We need the glowing surround for a small robot's eye, 20,000 a year. Diodes stand on an 11 mm radius, behind the face, and should light a ring round a dark pupil without showing as dots.

Take the eye's flat seat on the face as z = 0, outward positive. The seat is 28.6 mm across. It has a central hole 13 mm across with two flats 10.16 mm apart, and is open over the diodes between radii 9.3 and 12.8 mm, but for two spokes 4.4 mm wide that run parallel to the flats. Hole and openings lean 28° from the seat's axis, along the flats.

The pupil is 20 mm across, with its underside at z = 1.1 and a straight edge 1.2 mm high. Its 4.6 mm square stem, corners rounded to 1 mm, passes back through your part to a screw that clamps everything. The screw's torque must reach the face through your part. Indoor use, with knocks when the robot falls over.

The part must pass light, scatter it and survive knocks, so it is injection moulded in milky polycarbonate.

A 1.1 mm floor sets the pupil's height. Outside the pupil the rim is 2.3 mm high at its inner edge and slopes down to 1.15 mm at the outside. Over the diodes that leaves about 2 mm of milky material to blur them. In front of the seat's two spokes the rim gets little but light scattered sideways, so it glows less there; how much less must be seen on a lit sample. The rim's bore is 20.2 mm, 0.1 mm clear of the pupil all round.

A spigot 1 mm deep enters the seat's hole. Its two flats are 10 mm apart, so they meet the hole's flats after 0.08 mm a side. The 4.8 mm square hole holds the pupil's stem. Screw torque thus goes from stem to ring to face, and nothing needs glue. The spigot tapers by 0.65 mm a side, because the leaning hole drifts 0.53 mm sideways over that depth; at least 0.15 mm stays clear between their round sides. The taper also leads it into the hole.

The part in FreeCAD (millimetres):

```python
"""Eye ring. A diffuser: the diodes shine straight at the back of its rim, which glows round the pupil.
Here z runs outward from the head's centre, so the face's seat, z = 0 in the brief, lies at EYE_SEAT."""

import FreeCAD as App
import Part
from FreeCAD import Vector

EYE_R = 14.3
PUPIL_R = 10
EYE_SEAT = 43.7
EYE_HOLE = 7.5
EYE_FLAT = 5
EYE_STEM = 4.6


def lathe(points):
    """A half section of (radius, z), revolved about z."""
    corners = [Vector(r, 0, z) for r, z in points]
    face = Part.Face(Part.makePolygon(corners + corners[:1]))
    return face.revolve(Vector(0, 0, 0), Vector(0, 0, 1), 360)


spigot = EYE_HOLE - 1.15
ring = lathe([(0, EYE_SEAT - 1), (spigot - 0.65, EYE_SEAT - 1), (spigot, EYE_SEAT), (EYE_R, EYE_SEAT), (EYE_R, EYE_SEAT + 1.15), (PUPIL_R + 0.1, EYE_SEAT + 2.3),
              (PUPIL_R + 0.1, EYE_SEAT + 1.1), (0, EYE_SEAT + 1.1)])
rim = [e for e in ring.Edges if isinstance(e.Curve, Part.Circle)
       and abs(e.Curve.Radius - EYE_R) < 1e-4 and abs(e.Curve.Center.z - EYE_SEAT - 1.15) < 1e-4]
ring = ring.makeFillet(0.5, rim)

flats = [Part.makeBox(EYE_HOLE - EYE_FLAT, 2 * EYE_HOLE, 1, Vector(x, -EYE_HOLE, EYE_SEAT - 1)) for x in (-EYE_HOLE, EYE_FLAT)]

# the stem's hole, 0.1 wider all round
side = EYE_STEM + 2 * 0.1
stem = Part.makeBox(side, side, 2.1, Vector(-side / 2, -side / 2, EYE_SEAT - 1))
stem = stem.makeFillet(1 + 0.1, [e for e in stem.Edges if abs(e.CenterOfMass.z - EYE_SEAT - 0.05) < 1e-4
                                 and abs(abs(e.CenterOfMass.x) - side / 2) < 1e-4
                                 and abs(abs(e.CenterOfMass.y) - side / 2) < 1e-4])

result = ring.cut(flats).cut(stem).removeSplitter()
Part.show(result)
```
